Design the fixed journal on which a robot vehicle's front arm swings.

- A steel fork, nominally 60 mm between its faces, holds it. A 0.5 mm hard shim lies at each end, and thicker or thinner shims take up the fork's error.
- An M10 screw through fork, shims and journal is tightened to 30 N m, so that the journal can't turn.
- Two acetal bushes run on it, 16.04 mm in bore once fitted, one near each end. They get no grease.
- The bushes' flanges also run against the shims, so the journal's length sets the arm's end play.
- Radial load: up to 1.6 kN on each bush. Movement: 8°.
- Dust and damp air, but no rain.
- Six a year.

Dry plastic bushes need a smooth journal that doesn't rust, and a coating would wear through. So it is 304 stainless, left bare and ground to 15.95 mm, which gives 0.09 mm of running play.

The length is 60 - 2 x 0.5 = 59 mm. Both ends are faced square, since this length governs the end play while the shims absorb the fork's error.

It is turned from 18 mm bar before grinding. Tube of 16 x 3 mm can be 0.1 mm under its nominal diameter, and at 15.9 mm it couldn't be ground to 15.95 mm. The bore is drilled to 10.2 mm, which locates the M10 screw closely.

At 30 N m the screw pulls with roughly 15 kN. The end faces carry it, so their outer chamfer is only 0.25 mm and the bore has none. That leaves 106 mm² and about 140 MPa, below the steel's yield strength of some 205 MPa.

The part in FreeCAD (millimetres):

```python
"""Arm pivot tube."""

import FreeCAD as App
import Part
from FreeCAD import Vector

EDGE = 0.5  # lead-in chamfer
NOSE_GAP = 60
PIN_HOLE = 10.2
PIVOT_TUBE_D = 15.95
THRUST_SHIM = 0.5

ARM_PIVOT_L = NOSE_GAP - 2 * THRUST_SHIM


def half_section(points):
    """A closed outline of (radius, z), to be revolved about z."""
    corners = [Vector(r, 0, z) for r, z in points]
    return Part.Face(Part.makePolygon(corners + corners[:1]))


def pivot_tube_lines(length, bore):
    """Its ends are left full, to spread the screw's squeeze."""
    r, end, edge = PIVOT_TUBE_D / 2, length / 2, EDGE / 2
    return [(r - edge, -end), (r, edge - end), (r, end - edge), (r - edge, end)], [(bore / 2, -end), (bore / 2, end)]


length = ARM_PIVOT_L
bore = PIN_HOLE

outside, inside = pivot_tube_lines(length, bore)
tube = half_section(outside + inside[::-1]).revolve(Vector(0, 0, 0), Vector(0, 0, 1), 360)

result = tube
Part.show(result)
```
